This piece closes the top of the robot's body and holds its touchscreen, tilted toward a person standing in front.

Heights count from the frame's top plate, positions from the body's vertical axis. The body's rim is a rounded square, 395 mm wide and 412 mm long outside, with a 3 mm wall. It lies 70.5 mm up at the axis and rises 5.5 degrees to the rear. Four spacers end 60 mm up, at 80 mm to each side and 92 mm fore and aft, with M4 threads in their tops. At the front a camera and its mount fill the rim's inside for 130 mm of width.

The screen's glass is 262 × 226 mm and 2 mm thick, with 24 mm corners. Its display behind the glass is 232 × 146 × 9 mm. Staff must reach the door latch with a screwdriver at 100 mm right and 130 mm forward. No screws may show. People lean on it, and drinks get spilled. 3,000 a year.

A domed cover with wells, a lip and a screen seat in one piece means moulding; I use black ABS with walls of about 3 mm.

The top face slopes 10.5 degrees, so the screen looks toward the person in front, and the flanks blend down to the rim's 5.5 degrees. The glass lies flush in a recess 2.15 mm deep: 2 mm of glass and 0.15 of tape, with 1 mm all round. An opening in its floor passes the display with 3 mm to spare.

The screws hide under the glass. Four wells reach down to the spacers and carry a leaning hand's load straight into the frame. Each has a 9 mm bore for an M4 button head and a 3 mm floor with a 4.5 mm hole.

A lip, 1.5 mm thick and 5.5 mm deep, drops inside the rim with about 0.4 mm at the sides, centres the cover and hinders spills at the joint. It is left out over 140 mm in front for the camera. From 149 mm forward of the axis it also runs out, and beside that gap it reaches only about 0.3 mm below the rim. The slope sends a spill to the front, so even a small one can seep in there. A strip of soft closed-cell foam, 3 mm wide and 1 mm thick, must go on the rim round the front, as far back as the lip's full depth, to close the 0.5 mm joint under the cover's edge. A 9 mm hole over the latch is drilled square to the face and takes a plug.

The model, in CadQuery:

```python
"""Top cover. z counts from the ground, with the top of the frame's top plate at ROOF_TOP (866.47). The body's axis is x = y = 0, and the front is -y."""

import math
import cadquery as cq

BOTH = (-1, 1)
WALL, LENS, TAPE = 3, 2, 0.15
SINK = LENS + TAPE  # depth of the glass's recess
LEAN = 0.02  # slope of the outline at its left and right ends, to match the body's
WELL_BOSS_D, WELL_D = 14, 9  # for M4 button heads
RIM_SLOPE = 5.5
TOP_ROWS = [(937.5, 198, 206, 3, RIM_SLOPE), (946, 192, 200, 3, 6.5), (955, 176, 184, 3.3, 8.6), (962, 148, 158, 3.8, 10.5)]
TOP_Z, TOP_SLOPE = TOP_ROWS[-1][0], TOP_ROWS[-1][4]
GLASS, LCD = (262, 226), (232, 146, 9)  # 10.1 inch touchscreen
TOP_WELLS = [(s * 80, t * 92) for s in BOTH for t in BOTH]
LIP, LIP_T, LIP_H, LIP_GAP_W = (194.3, 202.4, 2.97), 1.5, 5.5, 140  # the cover's lip inside the rim; it runs out toward the camera
RELEASE_AT = (100, -130)  # a plugged hole over the latch's release
T_PLATE = 6.35
T_DECK = 3.04
CASTER_H = 85
PILLAR_L = 184
POST_L = 398
SPACER_L = 60
PLATE_TOP = CASTER_H + T_PLATE
DECK_Z = PLATE_TOP + PILLAR_L
DECK_TOP = DECK_Z + T_DECK
FLOOR_Z = DECK_TOP + PILLAR_L
FLOOR_TOP = FLOOR_Z + T_DECK
ROOF_Z = FLOOR_TOP + POST_L
ROOF_TOP = ROOF_Z + T_DECK
PLUG_D = 9  # the hole over the latch's release


def tan(degrees):
    return math.tan(math.radians(degrees))


def half_outline(z, a, b, n, side, slope=0, shift=0):
    """Half of a superellipse from +x to -x, on the front or rear side, leaning in from its ends as the body's does."""
    turns = [k * math.pi / 800 for k in range(400)]
    fine = [cq.Vector((a - LEAN * b * math.sin(t) ** (2 / n)) * math.cos(t) ** (2 / n), b * math.sin(t) ** (2 / n)) for t in turns] + [cq.Vector(0, b)]
    run = [0]
    for p, q in zip(fine, fine[1:]):
        run.append(run[-1] + (q - p).Length)
    step = run[-1] / 7
    spots = [(sum(r <= k * step for r in run) - 1, k * step) for k in range(7)]
    quarter = [fine[i] + (fine[i + 1] - fine[i]) * ((s - run[i]) / (run[i + 1] - run[i])) for i, s in spots]
    flat = [*quarter, fine[-1], *(cq.Vector(-p.x, p.y) for p in quarter[::-1])]
    points = [cq.Vector(p.x, side * p.y + shift, z + side * p.y * tan(slope)) for p in flat]
    ways = [cq.Vector(-LEAN, side * w, side * w * tan(slope)).normalized() * step for w in (1, -1)]
    return cq.Edge.makeSpline(points, tangents=ways, parameters=list(range(15)), scale=False)


def whole_skin(rows, ruled=False):
    """A closed skin through rows (z, a, b, n, slope, shift)."""
    wires = [cq.Wire.assembleEdges([half_outline(z, a, b, n, side, *rest) for side in BOTH]) for z, a, b, n, *rest in rows]
    return cq.Workplane(obj=cq.Solid.makeLoft(wires, ruled))


def slab(z, slope, up):
    """All that lies above (up = 1) or below a plane through (0, 0, z) that rises toward +y by slope."""
    return cq.Workplane("XY").rect(900, 900).extrude(up * 700).rotate((0, 0, 0), (1, 0, 0), slope).translate((0, 0, z))


def top_form(inset):
    rows = [(z - inset * drop, a - inset * squeeze, b - inset * squeeze, n, slope) for (z, a, b, n, slope), drop, squeeze in zip(TOP_ROWS, (0.3, 0.6, 0.9, 1), (0.95, 0.8, 0.4, 0.2))]
    return whole_skin(rows)


def top_pocket(size, r, depth):
    """A pocket in the cover's sloping face, with upright walls."""
    outline = cq.Sketch().rect(size[0] + 1.4, size[1] * math.cos(math.radians(TOP_SLOPE)) + 1.4).vertices().fillet(r)
    return (
        cq.Workplane("XY", origin=(0, 0, TOP_Z + 40))
        .placeSketch(outline)
        .extrude(-80, taper=1)
        .cut(slab(TOP_Z - depth, TOP_SLOPE, -1))
    )


def lip_form(inset, draft, top):
    """A skin that follows the rim, from the lip's edge to so far above the rim."""
    (a, b, n), z = LIP, TOP_ROWS[0][0]
    return whole_skin([(z + h, a - inset + h * tan(draft), b - inset + h * tan(draft), n, RIM_SLOPE, 0.5) for h in (-LIP_H - inset, top)], ruled=True)


def well_cones(d, z):
    """Cones that widen upward from diameter d at height z, one at each well."""
    cone = cq.Solid.makeCone(d / 2, d / 2 + 70 * tan(1), 70)
    return (
        cq.Workplane("XY", origin=(0, 0, z))
        .pushPoints(TOP_WELLS)
        .eachpoint(lambda loc: cone.moved(loc), useLocalCoordinates=True, combine=True)
    )


def top_moulding():
    seat = ROOF_TOP + SPACER_L
    wells = well_cones(WELL_BOSS_D, seat).cut(slab(TOP_Z - SINK - 1, TOP_SLOPE, 1))
    room = (
        top_form(WALL)
        .cut(top_pocket([v + 7 for v in GLASS], 27, WALL + SINK))
        .intersect(lip_form(LIP_T, -1, 70))
    )
    lip = (
        lip_form(0, 1, 1)
        .cut(lip_form(LIP_T, -1, 70))
        .cut(cq.Workplane("XY", origin=(0, -125, 950)).box(LIP_GAP_W, 250, 100))
        .cut(slab(TOP_ROWS[0][0] - TOP_ROWS[0][2] * tan(RIM_SLOPE), 0, -1))
    )
    return (
        top_form(0)
        .cut(room)
        .union(lip)
        .union(wells)
        # Seat of the touchscreen, with the spacers' screws under its glass
        .cut(top_pocket([v + 2 for v in GLASS], 25, SINK))
        .cut(top_pocket([v + 6 for v in LCD], 4, 12))
        .cut(well_cones(WELL_D, seat + WALL))
        .cut(cq.Workplane("XY", origin=(0, 0, seat + WALL)).pushPoints(TOP_WELLS).cylinder(10, 2.25))
    )


release = (
    cq.Workplane("XY")
    .cylinder(4 * WALL, PLUG_D / 2)
    .rotate((0, 0, 0), (1, 0, 0), TOP_SLOPE)
    .translate((*RELEASE_AT, TOP_Z + RELEASE_AT[1] * tan(TOP_SLOPE)))
)

result = top_moulding().cut(release)
```
